- Closes the back of a robot's control cabinet and carries its hand controls. It comes off for service.
- Bay: 520 wide x 745 mm high. All positions are from its middle, seen from outside.
- Four tabs with M5 threads stand at ±247, ±350.5. They reach 26 mm in from the sides and 35 mm from top and bottom, 4 mm behind the frame's face.
- Switches for 22 mm holes: emergency stop at -70, 282.5; key switch at -70, 192.5; push buttons at 70, 130 and 190, all at 192.5. The key switch has a 3 mm wide nib that reaches 12.8 mm up.
- Isolator at 70, 282.5: 6 mm spindle, four M4 on a 36 mm square.
- A stiffener 64 mm wide is joined behind the upright middle line.
- An M5 earth stud with a 12 mm flange is welded on inside at 150, -207.5, and needs no hole. It earths the panel, since the isolator carries 230 V. Its flange stays bare of paint.
- People lean on it and strike the stop button. Oil mist. 300 a year.

A large flat sheet with many holes, made 300 times a year, suits laser cutting and a press brake. No tool has to be paid for. I use 1.5 mm DC01, which folds well.

The panel measures 518 x 743 mm, so it has 1 mm of air all round. Returns 30 mm deep on all four edges keep it stiff. The side returns stop 40 mm short of the bay's ends and so pass the tabs, which reach 35 mm. Slots 2 mm wide relieve their ends.

The corner holes are 6 mm for M5 screws, which takes up the welded tabs' error. The five switches get 22.3 mm holes. At the key switch a notch 3.2 mm wide runs 13 mm up from the centre, so that the nib holds the switch when the key is turned. The isolator gets a 10 mm hole for its spindle and four of 4.5 mm.

The model, in CadQuery:

```python
"""Rear panel."""

import cadquery as cq

CABINET_W = 600
CABINET_H = 930
CLEARANCE = {3: 3.4, 4: 4.5, 5: 5.5, 6: 6.6, 8: 9, 10: 11, 12: 13.5, 16: 17.5}
TUBE = 40
TOP_T = 10
BAY_W = CABINET_W - 2 * TUBE
BAY_BOTTOM = 135
BAY_TOP = CABINET_H - TOP_T - TUBE
SHEET = 1.5
SHEET_R = 1.5
PANEL_GAP = 1
WALL_RETURN, RETURN_SHORT, RELIEF = 30, 40, 2  # the returns' depth; how far the upright ones end short of the bay's ends, to pass the tabs; the width of their slots
TAB_HOLE = 13
TAB_RISE = 22
STOP_BUTTON, ISOLATOR, ISOLATOR_SCREWS = (-70, 790), (70, 790), 36  # heights from the ground, here and in the next line; less BAY_Z they count from the bay's middle
MODE_SWITCH, BRAKE_BUTTONS = (-70, 700), [(x, 700) for x in (70, 130, 190)]
MODE_NOTCH = (3.2, 13)


def corners(w, h):
    return [(x * w / 2, y * h / 2) for x, y in ((1, 1), (-1, 1), (-1, -1), (1, -1))]


BAY_H, BAY_Z = BAY_TOP - BAY_BOTTOM, (BAY_TOP + BAY_BOTTOM) / 2


def tab_holes(wide, high):
    return corners(wide - 2 * TAB_HOLE, high - 2 * TAB_RISE)


def channel(plane, across, deep, reach):
    """A sheet returned at both edges, reaching equally far to each side of the plane."""
    outer, bend = across / 2, SHEET + SHEET_R
    inner = outer - SHEET
    return (
        cq.Workplane(plane)
        .moveTo(-outer, -deep)
        .lineTo(-outer, -bend)
        .tangentArcPoint((bend, bend))
        .lineTo(outer - bend, 0)
        .tangentArcPoint((bend, -bend))
        .lineTo(outer, -deep)
        .lineTo(inner, -deep)
        .lineTo(inner, -bend)
        .tangentArcPoint((-SHEET_R, SHEET_R))
        .lineTo(-outer + bend, -SHEET)
        .tangentArcPoint((-SHEET_R, -SHEET_R))
        .lineTo(-inner, -deep)
        .close()
        .extrude(reach, both=True)
    )


def wall_panel(wide):
    """A tall panel, returned on its upright edges too, between reliefs."""
    half, end, bend = wide / 2 - PANEL_GAP, BAY_H / 2 - RETURN_SHORT, SHEET + SHEET_R
    edges = cq.Workplane("XY").rarray(2 * half, 1, 2, 1).rect(2 * bend, 2 * end).extrude(-SHEET)
    reliefs = (
        cq.Workplane("XY")
        .rarray(2 * half, 2 * end + RELIEF, 2, 2)
        .slot2D(2 * (bend + RELIEF), RELIEF)
        .extrude(-SHEET)
    )
    return (
        channel("YZ", BAY_H - 2 * PANEL_GAP, WALL_RETURN, half)
        .cut(edges)
        .cut(reliefs)
        .union(channel("XZ", 2 * half, WALL_RETURN, end))
        .copyWorkplane(cq.Workplane("XY"))
        .pushPoints(tab_holes(wide, BAY_H))
        .hole(6, SHEET)
    )


switch = (ISOLATOR[0], ISOLATOR[1] - BAY_Z)
result = (
    wall_panel(BAY_W)
    .copyWorkplane(cq.Workplane("XY"))
    .pushPoints([(x, z - BAY_Z) for x, z in (STOP_BUTTON, MODE_SWITCH, *BRAKE_BUTTONS)])
    .hole(22.3, SHEET)
    .pushPoints([(MODE_SWITCH[0], MODE_SWITCH[1] - BAY_Z + MODE_NOTCH[1] / 2)])
    .rect(*MODE_NOTCH)
    .cutBlind(-SHEET)
    .pushPoints([switch])
    .hole(10, SHEET)
    .pushPoints([(switch[0] + x, switch[1] + y) for x, y in corners(ISOLATOR_SCREWS, ISOLATOR_SCREWS)])
    .hole(CLEARANCE[4], SHEET)
)
```
